The seated driver of a 1/5 scale model kart stretches both legs forward, nearly level, and needs footwear. Each hollow plastic leg ends in a flat face with a round peg, 12 mm across and 8 mm long, centred 6 mm below the leg's axis. The kart's floor lies 32 mm below that axis. The feet are in plain view behind the front bumper, where they take knocks and fuel spray, but they carry no load. A kart needs two, so 6,000 a year.

With the leg level, the foot stands upright with its sole facing forward. The boot is therefore short along the leg, 20 mm, and about 35 mm from heel to toe. Its heel reaches 23 mm below the leg's axis, which clears the floor by 9 mm.

Natural rubber gives the look of a boot and bends when something hits it. It is compression moulded in one solid piece, with a slide that cores the ankle socket. The socket is 12.1 mm across, which leaves a glue gap round the peg, and 12 mm deep, so the peg can't bottom before the faces meet. At least 2.9 mm of rubber surrounds it.

The shape is the same on both sides of its middle plane. One mould then serves left and right feet, and the parting line runs along that plane.

The part in CadQuery (millimetres):

```python
"""Boot."""

from math import cos, pi, sin
import cadquery as cq

BOOT = [(0, -16, 4, 9), (6, -18, 5, 9.5), (11, -21, 9, 9.5), (16, -23, 11.5, 9.5), (20, -21, 10, 7.5)]
ANKLE_Y = -6
ANKLE_PEG = (12, 8)


def flowing(rows, fullness=2.2):
    """A smooth body along x through oval sections."""
    spokes = [(sin(t), -cos(t), (abs(sin(t)) ** fullness + abs(cos(t)) ** fullness) ** (-1 / fullness)) for t in (k * pi / 12 for k in range(24))]
    wires = []
    for x, y0, y1, half in rows:
        ring = [cq.Vector(x, (y0 + y1 + (y1 - y0) * u * r) / 2, v * r * half) for u, v, r in spokes]
        edge = cq.Edge.makeSpline(ring, periodic=True, parameters=list(range(25)))
        wires.append(cq.Wire.assembleEdges([edge]))
    return cq.Workplane(obj=cq.Solid.makeLoft(wires))


bore = cq.Workplane("YZ", origin=(0, ANKLE_Y, 0)).circle((ANKLE_PEG[0] + 0.1) / 2).extrude(12)

result = flowing(BOOT, fullness=2.5).cut(bore)
```
